- Takes 0.19 N m at stall from a wheel's hub and drives the next wheel, 3.5:1.
- Datum: lower face of the hub's hole, z = 0. The hub is hardened, 1.9 mm long and 6.6 mm outside; its hole can be broached to suit.
- Driven wheel: 35 teeth, module 0.4, 20 degrees, shift -0.5, from z = 2.2 to 4.6, on a centre distance of 9 mm.
- Runs on a fixed hardened pin, 2 mm in diameter, at up to about 740 rpm, in grease.
- A fixed face lies at z = -0.1 and another at z = 4.85.
- 50,000 a year.

Ten teeth give the 3.5:1. With a profile shift of +0.5 they are not undercut, and it cancels the wheel's -0.5, so the centres stay at 0.4 × 45 / 2 = 9 mm.

There is no room for a separate drive feature, so the same teeth do both jobs. They are hobbed in one pass over the full 4.75 mm. The first 1.9 mm is topped from 5.12 to 4.4 mm to form the seat, and the step left behind is the shoulder that the hub is pressed against. The upper 2.85 mm overlaps the driven wheel at both ends.

At a 2 mm pitch radius the teeth carry 0.19 / 0.002 = 95 N, so I use 16MnCr5, case-hardened. The bore is reamed to 2.02 mm before hardening, because it is too fine to grind. That leaves 0.69 mm of steel under the tooth roots.

The model, in CadQuery:

```python
"""Pinion 2."""

import math
import cadquery as cq

PRESSURE_ANGLE = 20
MODULE, TEETH, SHIFT, TOPPED = 0.4, 10, 0.5, 0.1
BACKLASH = 0.05                       # modules, off each gear
PIN_D = 2
GEAR_BORE = PIN_D + 0.02              # reamed; too fine to grind, so left as hardened
GEAR_EDGE = 0.2
SEAT_D, SEAT_L, PINION_L = 4.4, 1.9, 2.85

TIP_D = MODULE * (TEETH + 2 + 2 * (SHIFT - TOPPED))
ROOT_D = MODULE * (TEETH - 2.5 + 2 * SHIFT)
BASE_D = MODULE * TEETH * math.cos(math.radians(PRESSURE_ANGLE))


def polar(r, degrees):
    return r * math.cos(math.radians(degrees)), r * math.sin(math.radians(degrees))


def half_tooth(r):
    """Half the angle that a tooth takes up at radius r."""
    pressure, here = math.radians(PRESSURE_ANGLE), math.acos(min(BASE_D / 2 / r, 1))
    at_pitch = (math.pi / 2 + 2 * SHIFT * math.tan(pressure) - BACKLASH) / TEETH
    return math.degrees(at_pitch + math.tan(pressure) - pressure - math.tan(here) + here)


def gear_outline():
    root, tip, pitch = ROOT_D / 2, TIP_D / 2, 360 / TEETH
    round_root = root + MODULE / 4
    foot = BASE_D / 2
    middle = 0.6 * foot + 0.4 * tip
    outline = cq.Workplane("XY").moveTo(*polar(round_root, -half_tooth(round_root)))
    for k in range(TEETH):
        point = lambda r, side: polar(r, k * pitch + side * half_tooth(r))
        outline = (
            outline.lineTo(*point(foot, -1))
            .threePointArc(point(middle, -1), point(tip, -1))
            .threePointArc(polar(tip, k * pitch), point(tip, 1))
            .threePointArc(point(middle, 1), point(foot, 1))
            .lineTo(*point(round_root, 1))
            .threePointArc(polar(root, (k + 0.5) * pitch),
                           polar(round_root, (k + 1) * pitch - half_tooth(round_root)))
        )
    return outline.close()


length = SEAT_L + PINION_L
r, out = SEAT_D / 2, TIP_D
bore_r = GEAR_BORE / 2

# Turned away around the wheel's seat
around_seat = (
    cq.Workplane("XZ")
    .polyline([(r - GEAR_EDGE, 0), (out, 0), (out, SEAT_L), (r, SEAT_L), (r, GEAR_EDGE)])
    .close()
    .revolve(360, (0, 0), (0, 1))
)

# Bore with a lead-in at each end
bore = (
    cq.Workplane("XZ")
    .polyline([(0, 0), (bore_r + GEAR_EDGE, 0), (bore_r, GEAR_EDGE),
               (bore_r, length - GEAR_EDGE), (bore_r + GEAR_EDGE, length), (0, length)])
    .close()
    .revolve(360, (0, 0), (0, 1))
)

result = gear_outline().extrude(length).cut(around_seat).cut(bore)
```
